Closes the lamp drawer's opening in the right wall of a benchtop UV curing unit, and comes off for each lamp change.

- Datum: the opening's middle, on the wall's outer face. The opening is 500 mm long and 83 mm high.
- The wall has six M4 threads: at ±258 mm along and ±25 mm up, and at ±110 mm along, 49.5 mm up.
- Under the opening only 3 mm of wall shows. Then comes a rail, its top 44.5 mm below the middle, standing proud of the wall.
- The rails' outermost faces stand 1.95 mm out from the wall.
- Two ears of the drawer end 1.5 mm behind the datum face. The cover keeps the drawer in.
- Load: 7 kg of drawer if the unit is tipped to the right, 69 N.
- Behind it are 115 V parts and 365 nm light: it must be earthed and let no light out.
- One per unit, 40 a year.

The cover blocks light and holds back a 7 kg drawer, yet it must come off for each lamp change. A flat sheet with six screws does that. It is laser cut from 1.5 mm 5052-H32 and powder coated, after its edges are broken on both faces, since it is handled at every lamp change.

It measures 532 x 101.5 mm. At the sides and top it laps the wall by 16 mm, with the screws in the middle of the lap. Below, it must end above the rail, so it stops 0.5 mm short of it and laps the wall by 2.5 mm. No screw fits there.

The drawer's ears meet the sheet after 1.5 mm of travel. Tipped over, the drawer pulls on the six screws with 69/6 = 12 N each on average. The holes are 4.5 mm, and toothed washers under the heads bite through the paint for the earth connection. The sheet lies 0.45 mm inside the rails' outer faces.

The part in FreeCAD (millimetres):

```python
"""Service cover."""

import FreeCAD as App
import Part
from FreeCAD import Vector

SEAM = 0.5  # between cut and coated pieces
BOTTOM = 50
SILL = 38  # height of the lower rails
SILL_Z = BOTTOM + SILL
SERVICE_L, SERVICE_Z = 500, (91, 174)  # opening in the right wall, for the lamp drawer and for setting the shutter
COVER_T, COVER_LAP, COVER_PITCH = 1.5, 16, (220, 50)
CLEAR = {2: 2.4, 3: 3.4, 4: 4.5, 5: 5.5, 8: 9}
SIDES = (1, -1)


def slab(length, width, radius, z0, z1, centre=(0, 0)):
    corner = Vector(centre[0] - length / 2, centre[1] - width / 2, z0)
    box = Part.makeBox(length, width, z1 - z0, corner)
    upright = [e for e in box.Edges if e.BoundBox.ZLength > (z1 - z0) / 2]
    return box.makeFillet(radius, upright)


def drill(piece, screws, d, depth):
    """Holes under the screws, to a depth below their heads."""
    holes = [Part.makeCylinder(d / 2, depth, screw - Vector(0, 0, depth)) for screw in screws]
    return piece.cut(holes)


SERVICE_MIDDLE, SERVICE_H = sum(SERVICE_Z) / 2, SERVICE_Z[1] - SERVICE_Z[0]
COVER_SCREWS = [Vector(u * (SERVICE_L + COVER_LAP) / 2, v * COVER_PITCH[1] / 2, COVER_T) for u in SIDES for v in SIDES]
COVER_SCREWS += [Vector(u * COVER_PITCH[0] / 2, (SERVICE_H + COVER_LAP) / 2, COVER_T) for u in SIDES]

low, high = SILL_Z + SEAM - SERVICE_MIDDLE, SERVICE_H / 2 + COVER_LAP
cover = slab(SERVICE_L + 2 * COVER_LAP, high - low, 3, 0, COVER_T, (0, (low + high) / 2))
cover = drill(cover, COVER_SCREWS, CLEAR[4], COVER_T)

result = cover
Part.show(result)
```
